The floor of a 270 kg road robot joins its welded tube frame to everything that rolls; 30 a year. From the cart's origin (x forward, y left, mm) the frame covers x -486 to 446, y -120.5 to 219.5, and outriggers hinge at x 490 and -712, y 199.5. On top sit a battery (M8, 550 x 180 about -40, 49.5), a box (M6 at x -630 and -545, y -220 and 90) and a steering drive at 292, -220 (M8 at x ±50, y -18 and 66 from there, 64 mm output passing down); below hang wheel legs (M8 at x -384 and -292, y -264, -218, 73, 119, 236, 282), a castor (M8, 80 x 60 about 350, 280), a sprung drive (M8, 76 x 40 about -615, -15) and two 22 mm sockets (-424, 150; 290, -50).

Nearly everything here is a screw pattern, so one flat plate that carries all the threads is the simplest answer. I laser cut it from 8 mm S235: an M8 thread then has a full diameter of engagement, and no nuts have to be held under the battery. The steel also welds directly to the tube frame.

The outline follows the loads. Two ears reach out on the left for the castor and the outer wheel leg, and a 44 mm wide tongue at each end runs 5 mm past its outrigger hinge. Elsewhere the plate stays close to the frame and boxes.

Three windows with 25 mm corner radii lie where no screw or post lands. They take out 1,298 cm³, or about 10 kg. The steering output turns in a 66 mm hole, 1 mm clear all round, and the sockets get 22.3 mm holes.

The part in build123d (millimetres):

```python
"""Deck. x and y are the cart's; z = 0 is the deck's upper face, 225 above the road."""

import math
from functools import cache
from build123d import *

X = Vector(1, 0, 0)
Y = Vector(0, 1, 0)
Z = Vector(0, 0, 1)
CUT = Mode.SUBTRACT
DECK_Z, DECK_T, PLATE = 225, 8, 6
DECK_REAR, DECK_FRONT, ROAD_SIDE = -668, 332, -278
TUBE = 40
FRAME_X = (-486, 446)
FRAME_Y = (-120.5, 219.5)
FRAME_MID = Vector(sum(FRAME_X) / 2, sum(FRAME_Y) / 2, 0)
POST_Y = (FRAME_Y[0] + TUBE / 2, FRAME_Y[1] - TUBE / 2)
PANEL = 2
DECK_PORTS = [(-424, 150), (290, -50)]  # the drive wheels' sockets
DECK_WINDOWS = [((-246, 166), (-64, 163)), ((-262, 190), (-254, -136)), ((-645, -510), (-196, -70))]  # under the battery, behind the steering drive, and under the box
COVER_Y = (-122, -60)
BUTTON_HOLE = 22.3
BATTERY_AT = (-40, FRAME_MID.Y)
BATTERY_HOLES = (550, 180)
BOX_BOLTS = [(x, y) for x in (-630, -545) for y in (-220, 90)]
WHEEL_R = 100
HUB_WHEELS = [(292, -220), (-490, -15)]
STEER_D = 64
STEER_BOLTS = [(x, y) for x in (-50, 50) for y in (-18, 66)]
ROCKER_PIVOT = Vector(-125, 0, 90)
TORSION_FEET = (76, 40)
CASTOR_AT = (350, 280)
CASTOR_HOLES = (80, 60)
IDLE_LEGS = [(-338, -250, 0), (-338, 105, 180), (-338, 250, 0)]  # x, y, turn: one axle line
LEG_TOP = DECK_Z - DECK_T - PLATE - WHEEL_R
LEG_BOLTS = [(x, y) for x in (-46, 46) for y in (-14, 32)]
HINGE_OUT = 44
OUTRIGGERS = {"front": (FRAME_X[1] + HINGE_OUT, 0, 52), "rear": (DECK_REAR - HINGE_OUT, 180, 65)}  # x, turn, raised


def outline(points, plane=Plane.XY):
    """A sketch through corners (x, y); a third number rounds a corner, or chamfers it if negative."""
    corners = []
    for before, here, after in zip(points[-1:] + points[:-1], points, points[1:] + points[:1]):
        p, size = Vector(here[:2]), here[2] if len(here) > 2 else 0
        u, v = (Vector(before[:2]) - p).normalized(), (Vector(after[:2]) - p).normalized()
        if size > 0:
            half = math.radians(u.get_angle(v)) / 2
            run = size / math.tan(half)
            corners.append([p + u * run, p + (u + v).normalized() * size * (1 / math.sin(half) - 1), p + v * run])
        else:
            corners.append([p - u * size, p - v * size] if size else [p])
    with BuildSketch(plane) as sketch:
        with BuildLine():
            for corner, following in zip(corners, corners[1:] + corners[:1]):
                if len(corner) > 1:
                    (ThreePointArc if len(corner) == 3 else Line)(*corner)
                if (following[0] - corner[-1]).length > 1e-6:
                    Line(corner[-1], following[0])
        make_face()
    return sketch.sketch


def prism(points, way, start, end, mode=Mode.ADD):
    """Extrudes corners along X (given as y, z), Y (x, z) or Z (x, y)."""
    plane = Plane.YZ.offset(start) if way == X else Plane.XZ.offset(-start) if way == Y else Plane.XY.offset(start)
    extrude(outline(points, plane), end - start, dir=way, mode=mode)


def block(xs, ys, zs, r=0, way=Z, mode=Mode.ADD):
    """A block between limits, or centred where one size is given; its edges along way are rounded."""
    spans = [s if isinstance(s, tuple) else (-s / 2, s / 2) for s in (xs, ys, zs)]
    along = spans.pop([X, Y, Z].index(way))
    (a, b), (c, d) = spans
    prism([(a, c, r), (b, c, r), (b, d, r), (a, d, r)], way, *along, mode)


def facing(points, way):
    return [Plane(Vector(p), z_dir=way).location for p in points]


@cache
def stepped(*corners):
    """The body of a hole with a countersink or a step."""
    return Solid.revolve(Face(Wire.make_polygon([(r, 0, z) for r, z in corners])), 360, Axis.Z).rotate(Axis.Z, 37)


def holes(places, d, depth, sink=0):
    """Holes into the faces that the places stand on, countersunk to the diameter sink."""
    with Locations(*places):
        if sink:
            add(stepped((0, 0), (sink / 2, 0), (d / 2, (d - sink) / 2), (d / 2, -depth), (0, -depth)), mode=CUT)
        else:
            Cylinder(d / 2, depth, align=(Align.CENTER, Align.CENTER, Align.MAX), mode=CUT)


def grid(size, z=0, at=(0, 0)):
    return [Vector(at[0] + i * size[0] / 2, at[1] + j * size[1] / 2, z) for i in (-1, 1) for j in (-1, 1)]


def leg_place(x, y, turn):
    return Pos(x, y, WHEEL_R) * Rot(0, 0, turn)


def under_deck(place, points, z=LEG_TOP):
    return [(place * Pos(*p, z)).position for p in points]


def steer_bolts(z):
    return [Vector(*HUB_WHEELS[0], z) + Vector(p) for p in STEER_BOLTS]


def torsion_bolts(z):
    return grid(TORSION_FEET, z, (HUB_WHEELS[1][0] + ROCKER_PIVOT.X, HUB_WHEELS[1][1]))


(front, *_), (rear, *_) = OUTRIGGERS.values()
near, far, end, step = POST_Y[1] - 22, POST_Y[1] + 22, FRAME_X[1] + PANEL, COVER_Y[0]
nose, back = HUB_WHEELS[0][0] + 80, ROAD_SIDE + 22
ear = lambda x, y: [(x + 85, far, 20), (x + 62, y + 48, 8), (x - 62, y + 48, 8), (x - 85, far, 20)]  # on the left, for the castor and the outer wheel leg
with BuildPart() as deck:
    prism([(DECK_REAR, ROAD_SIDE, 4), (DECK_FRONT, ROAD_SIDE, 4), (DECK_FRONT, back, 4), (nose, back, 4), (nose, step, 12), (end, step, 3), (end, near, 12), (front + 5, near, 2),
           (front + 5, far, 2), *ear(*CASTOR_AT), *ear(*IDLE_LEGS[-1][:2]), (rear - 5, far, 2), (rear - 5, near, 2), (DECK_REAR, near, 12)], Z, -DECK_T, 0)
    for xs, ys in DECK_WINDOWS:
        block(xs, ys, (-DECK_T, 0), 25, mode=CUT)
    bolts = [(p.X, p.Y, 0) for leg in IDLE_LEGS for p in under_deck(leg_place(*leg), LEG_BOLTS)]
    holes(facing(bolts + steer_bolts(0) + torsion_bolts(0) + grid(CASTOR_HOLES, 0, CASTOR_AT) + grid(BATTERY_HOLES, 0, BATTERY_AT), Z), 8, DECK_T)
    holes(facing(BOX_BOLTS, Z), 6, DECK_T)
    holes(facing(DECK_PORTS, Z), BUTTON_HOLE, DECK_T)
    holes(facing(HUB_WHEELS[:1], Z), STEER_D + 2, DECK_T)

result = deck.part
```
